Paper in a ring binder curls unless something keeps it down. I need a presser that stays wherever the user pushes it on the stack, and comes off by hand when the rings are open.

It works on two upright legs of 3 mm round steel wire, at y = ±40 mm from the binder's mid-height. They are straight from 9.1 to 33.5 mm above the cover, then hook over toward the spine. The next legs stand at y = ±120. The stack under it can be anything from 2 to 21 mm thick.

If the piece is made from a length of wire or strip, its ends must not scratch: a crimped steel sleeve, 18 mm long, is available to cover them at y = 0, and takes two 1.5 mm strands at 3.2 mm centres. Indoor use, daily handling, 500,000 a year.

Friction alone can hold a presser at any height if it grips the legs, so I make it a long loop of 1.5 mm spring wire. Its strands stand 2.6 mm apart, 0.4 mm less than the legs are thick, and pinch them.

To let go, it slides lengthwise. Two diamond-shaped eyes, 80 mm apart like the legs, lie 8 mm to one side of them and open to about 6.8 mm. Their sloping sides lead the legs back between the strands. A wider loop at each end gives the finger a hold. The whole is 149 mm long and just under 10 mm wide, well clear of the next rings.

In the middle the strands close to 3.2 mm centres, and both wire ends meet there under the sleeve. Bends have a centre-line radius of 3 mm, so the inside is 1.5 wire diameters. The loop is formed on a wire former, nickel plated, and baked against hydrogen.

The part in FreeCAD (millimetres):

```python
"""Compressor."""

import math

import FreeCAD as App
import Part
from FreeCAD import Vector

RING_PITCH, WIRE = 80, 3
LOOP_L, LOOP_WIRE, LOOP_R = 149, 1.5, 3
PINCH = 0.4  # the strands are this much closer than the ring wire is thick
WAIST, EYE_W, END_W = 3.2, 8.6, 9.6  # between the strands' centres
EYE_L, EYE_OFFSET, END_L = 14, 8, 11
SLEEVE_L, SEAM = 18, 0.2


def rounded_wire(points, radius):
    """An open polyline with an arc at every inner corner."""
    edges = []
    start = points[0]
    for before, corner, after in zip(points, points[1:], points[2:]):
        back = (before - corner).normalize()
        ahead = (after - corner).normalize()
        half = back.getAngle(ahead) / 2
        inward = (back + ahead).normalize()
        setback = radius / math.tan(half)
        arc_start = corner + back * setback
        arc_mid = corner + inward * (radius / math.sin(half) - radius)
        arc_end = corner + ahead * setback
        edges.append(Part.LineSegment(start, arc_start).toShape())
        edges.append(Part.Arc(arc_start, arc_mid, arc_end).toShape())
        start = arc_end
    edges.append(Part.LineSegment(start, points[-1]).toShape())
    return Part.Wire(edges)


def loop_path():
    """One length of wire; its ends meet under the sleeve."""
    strand, end = (WIRE + LOOP_WIRE - PINCH) / 2, (LOOP_L - LOOP_WIRE) / 2
    halves = []
    for way in (1, -1):
        eye = RING_PITCH / 2 - way * EYE_OFFSET
        stations = [
            (WAIST / 2, SLEEVE_L / 2 + 1),
            (strand, eye - EYE_L / 2),
            (EYE_W / 2, eye),
            (strand, eye + EYE_L / 2),
            (strand, end - END_L),
            (END_W / 2, end),
        ]
        halves += [Vector(way * x, way * y, 0) for x, y in stations]
        halves += [Vector(-way * x, way * y, 0) for x, y in stations[::-1]]
    points = [Vector(WAIST / 2, SEAM / 2, 0), *halves, Vector(WAIST / 2, -SEAM / 2, 0)]
    return rounded_wire(points, LOOP_R)


path = loop_path()
profile = Part.Wire(
    Part.makeCircle(LOOP_WIRE / 2, Vector(WAIST / 2, SEAM / 2, 0), Vector(0, 1, 0))
)
result = path.makePipeShell([profile], True, False)
Part.show(result)
```
